A delivery robot looks ahead with an infrared distance sensor behind its front cover. This part closes the window in that cover.

Datum: the axle's midpoint at floor level; y forward, z up, mm.
- The cover's outside is a 240 radius about the datum at z 47, leaning inward 1° as it rises. Its wall is 2.5 thick.
- The window is symmetrical. Its right half runs through x, z = (147, 105), (141, 95), (54, 88), (48, 77), with 1 mm corner radii.
- The sensor's two 13 mm eyes sit at x ±9, z 91 and end at y 232.
- It must pass infrared, hide what is behind it and lie flush outside.
- It is fitted from inside the cover. Hands and parcel corners may push on it.
- 4,000 a year.

It has to look dark and still let infrared through, so I use a tinted polycarbonate, which also stands knocks. It is injection moulded and leaves the mould forward, with the visible part's edges leaning 0.6°. The thin flange's edges are straight, and short enough to release so.

The visible part follows the cover's curve and fills the window with a gap of about 0.2 mm at its ends, growing to 0.7 mm in the middle, where the lean has narrowed it most. Behind the wall a flange 1.2 mm thick reaches 3 mm past the opening. It sets the depth, so the face comes out flush, and it gives about 2,000 mm² for glue. A push from the front loads that glue, because nothing else stands behind the band.

In front of the sensor the band is 3.7 mm thick. Its back ends about 3 mm ahead of the eyes, so a band that gives a little doesn't touch them.

CAD program (CadQuery, mm):

```python
"""Front band."""

import cadquery as cq

END_R, HALF_WIDTH, CORNER_R = 240, 190, 100
DECK_Z = 130
WALL, DRAFT = 2.5, 1
SEAM_LOW = 48
BAND = [(147, 105), (141, 95), (54, 88), (48, 77)]  # right half, as x and z
GAP = 0.2  # round moulded fittings
FAR = 700


def plan(end_r, half, corner_r):
    return (
        cq.Sketch()
        .circle(end_r)
        .rect(2 * half, FAR, mode="i")
        .vertices()
        .fillet(corner_r)
    )


def body_plan(inset):
    return plan(END_R - inset, HALF_WIDTH - inset, CORNER_R - inset)


def shell_skin(depth=0):
    """The drafted sides of the shell, or the shape so deep under them."""
    z = SEAM_LOW - 1
    return (
        cq.Workplane("XY", origin=(0, 0, z))
        .placeSketch(body_plan(depth))
        .extrude(DECK_Z - depth - z, taper=DRAFT)
    )


def band_prism(y, grow, angle=0):
    """The band's outline at y, extruded to the front."""
    plane = cq.Workplane("XZ", origin=(0, y, 0))
    outline = (
        plane.polyline(BAND[::-1] + [(-x, z) for x, z in BAND])
        .close()
        .offset2D(grow, "intersection")
        .val()
    )
    outline = outline.fillet2D(1, outline.Vertices())
    return (
        cq.Workplane("XZ", origin=(0, y, 0))
        .add(outline)
        .toPending()
        .extrude(-70, taper=angle)
    )


band = band_prism(182, -GAP / 2, 0.6).intersect(shell_skin())
flange = band_prism(170, 3).intersect(shell_skin(WALL))  # behind the shell's wall

result = band.union(flange).cut(shell_skin(WALL + 1.2))
```
